- Keeps walls and furniture off one rotor of a 138 g toy quadcopter, on the side that faces outward.
- Datum: the rotor axis at the hull's seam; x points outward.
- Propeller: 68.5 mm radius, tips about 20 mm up. Further in, the blades sweep as low as 14 mm.
- Pod: round, 16.2 mm radius at the seam. A block on it, 5.6 mm wide and 2 mm up and down, reaches x = 18.6.
- Two slots in the pod's wall, y from 7.2 to 9.4 mm either side, z from -2.7 to +1.86. Behind each, a rib begins at y = 9.45, below the seam, and ends inward at x = 7.4.
- Nothing may reach beyond 95 mm from the axis.
- Load: 3 N from the side without touching a blade.
- Owners fit it and pull it off by hand.
- 400,000 a year.

A guard gets hit all its life, so I mould it in polypropylene, which bends and returns. The bow runs at 78.3 mm radius over 92°, at tip height, 8.6 mm clear of the blades.

Two side struts and a forked centre strut carry it. They leave the pod near the seam, pass under the sweep and turn up near and beyond the tips. Their ovals stand on edge, 2.2 mm wide and up to 4.4 mm deep at the root, where bending up and down is greatest.

A collar 4.6 mm high hugs the pod, and a pocket in it takes the block, so the guard can't swing round. Two prongs enter the slots. At 4.6 mm they are drawn 0.04 mm higher than the slots, to take out the play up and down. Their barbs catch 0.4 mm behind the ribs, with backs at 45° so that a firm pull frees them.

I estimate 3.8 N of side push before a blade touches; to be tested. The mould parts along the middle of every rod.

The model, in CadQuery:

```python
"""Guard."""

import math
import cadquery as cq

PLAY = 0.1
POD_R = 16.2
BOW_R, BOW_Z, BOW_HALF_ANGLE, BOW = 78.3, 20, 46, (2.3, 2.4)
STRUT_ROOT, STRUT_KNEE, CENTRE_ROOT, CENTRE_FORK, BRANCH_ROOT, BRANCH_END = (2.2, 4.2), (2.2, 3.4), (2.2, 4.4), (2.2, 3.8), (1.9, 3.2), (1.9, 2)
GUARD_ROOT_Z = -0.4
SIDE_STRUT = [(11.8, 13.1, GUARD_ROOT_Z), (34.2, 48.8, 5), (39.3, 56, 9.6), (43.2, 59.7, 15.4), (48, 60.7, 19.3)]
FORK = (64, 0, 4.6)
BRANCH = [FORK, (70, 3.2, 7.4), (74.4, 6.8, 13.6), (77.6, 10.4, BOW_Z)]  # it stays low until it is past the blades' tips
GUARD_COLLAR_OUT, GUARD_COLLAR_HIGH, GUARD_COLLAR_HALF_ANGLE = 19.2, 4.6, 53
LUG_WIDE = 5.6
LUG_END = 18.6
PRONG_Y, PRONG_WIDE, PRONG_TIP, PRONG_LEAD_IN, BARB, BARB_X = 8.6, 1.4, 4.5, 0.4, 0.4, 7.4
PRONG_BOTTOM = GUARD_ROOT_Z - GUARD_COLLAR_HIGH / 2


def side_strut():
    """The middle line of a side strut: straight to its knee, then up and round into the bow."""
    root, knee = cq.Vector(SIDE_STRUT[0]), cq.Vector(SIDE_STRUT[1])
    angle = math.radians(BOW_HALF_ANGLE)
    bow_end = cq.Vector(BOW_R * math.cos(angle), BOW_R * math.sin(angle), BOW_Z)
    turn = cq.Edge.makeSpline(
        [*map(cq.Vector, SIDE_STRUT[1:]), bow_end],
        [(knee - root).normalized(), cq.Vector(math.sin(angle), -math.cos(angle), 0)],
    )
    return cq.Edge.makeLine(root, knee), turn


def fork():
    """The middle lines of the centre strut and of one branch."""
    branch = cq.Edge.makeSpline(
        [cq.Vector(p) for p in BRANCH],
        [cq.Vector(1, 0.42, 0.25).normalized(), cq.Vector(1, 1.1, 1.1).normalized()],
    )
    return cq.Edge.makeLine(cq.Vector(LUG_END + 0.9, 0, GUARD_ROOT_Z), cq.Vector(FORK)), branch


def oval(path, t, size):
    """The section of a rod, square to its path."""
    centre, along = path.positionAt(t), path.tangentAt(t)
    across = along.cross(cq.Vector(0, 0, 1))
    return cq.Wire.assembleEdges([
        cq.Edge.makeEllipse(size[0] / 2, size[1] / 2, centre, along, across, start, start + 90)
        for start in range(0, 360, 90)
    ])


def rod(path, start, end, steps=1):
    """A rod along the path, whose oval changes evenly from start to end."""
    return cq.Workplane(obj=cq.Solid.makeLoft([
        oval(path, k / steps, [a + (b - a) * k / steps for a, b in zip(start, end)])
        for k in range(steps + 1)
    ]))


def make_collar():
    """The arc with round ends that lies against the pod, and the lug at its middle."""
    wide = GUARD_COLLAR_OUT - POD_R - PLAY
    inside, middle = GUARD_COLLAR_OUT - wide, GUARD_COLLAR_OUT - wide / 2
    angle = math.radians(GUARD_COLLAR_HALF_ANGLE - 3)
    c, s = math.cos(angle), math.sin(angle)
    cap_x, cap_y = middle * c - wide / 2 * s, middle * s + wide / 2 * c
    lug = (
        cq.Workplane("XY", origin=(LUG_END, 0, GUARD_ROOT_Z))
        .box(3.4, LUG_WIDE + 3.4, GUARD_COLLAR_HIGH)
        .edges("|Z")
        .fillet(1.2)
    )
    gap = cq.Workplane("XY", origin=(LUG_END - 3 + 0.2, 0, GUARD_ROOT_Z)).box(6, LUG_WIDE + 0.4, GUARD_COLLAR_HIGH)
    return (
        cq.Workplane("XY", origin=(0, 0, GUARD_ROOT_Z))
        .moveTo(inside * c, -inside * s)
        .threePointArc((inside, 0), (inside * c, inside * s))
        .threePointArc((cap_x, cap_y), (GUARD_COLLAR_OUT * c, GUARD_COLLAR_OUT * s))
        .threePointArc((GUARD_COLLAR_OUT, 0), (GUARD_COLLAR_OUT * c, -GUARD_COLLAR_OUT * s))
        .threePointArc((cap_x, -cap_y), (inside * c, -inside * s))
        .close()
        .extrude(GUARD_COLLAR_HIGH / 2, both=True)
        .union(lug)
        .cut(gap)
    )


def make_prong():
    inner, outer = PRONG_Y - PRONG_WIDE / 2, PRONG_Y + PRONG_WIDE / 2
    root = math.sqrt((POD_R + 1) ** 2 - PRONG_Y ** 2)
    prong = (
        cq.Workplane("XY", origin=(0, 0, PRONG_BOTTOM))
        .polyline([(PRONG_TIP, inner), (root, inner), (root, outer), (PRONG_TIP + 1, outer), (PRONG_TIP, outer - 0.3)])
        .close()
        .extrude(GUARD_COLLAR_HIGH)
        .faces("<X")
        .edges("|Y")
        .chamfer(PRONG_LEAD_IN)
    )
    # the barb's back slopes at 45 degrees, so that a firm pull frees the guard
    crest = outer + 0.15 + BARB
    barb = (
        cq.Workplane("XY", origin=(0, 0, PRONG_BOTTOM))
        .polyline([(PRONG_TIP + 1, outer), (BARB_X + 0.05, outer), (BARB_X - 0.1 - BARB, crest), (BARB_X - 0.3 - BARB, crest)])
        .close()
        .extrude(GUARD_COLLAR_HIGH / 2)
    )
    return prong.union(barb)


def make_guard():
    (strut, turn), (centre, branch) = side_strut(), fork()
    prong = make_prong()
    loop = cq.Workplane(obj=cq.Solid.revolve(
        oval(turn, 1, BOW), [], 2 * BOW_HALF_ANGLE, cq.Vector(0, 0, 0), cq.Vector(0, 0, -1)
    ))
    for solid in (rod(strut, STRUT_ROOT, STRUT_KNEE), rod(turn, STRUT_KNEE, BOW, 14)):
        loop = loop.union(solid).union(solid.mirror("XZ"))
    knot = (
        cq.Workplane("XZ")
        .ellipseArc(CENTRE_FORK[0] / 2 + 0.1, CENTRE_FORK[1] / 2 + 0.1, -90, 90, startAtCurrent=False)
        .close()
        .revolve(360, (0, 0), (0, 1))
    )
    tine = rod(branch, BRANCH_ROOT, BRANCH_END, 10)
    return (
        make_collar()
        .union(prong)
        .union(prong.mirror("XZ"))
        .union(loop)
        .union(rod(centre, CENTRE_ROOT, CENTRE_FORK))
        .union(knot.translate(FORK))
        .union(tine)
        .union(tine.mirror("XZ"))
    )


result = make_guard()
```
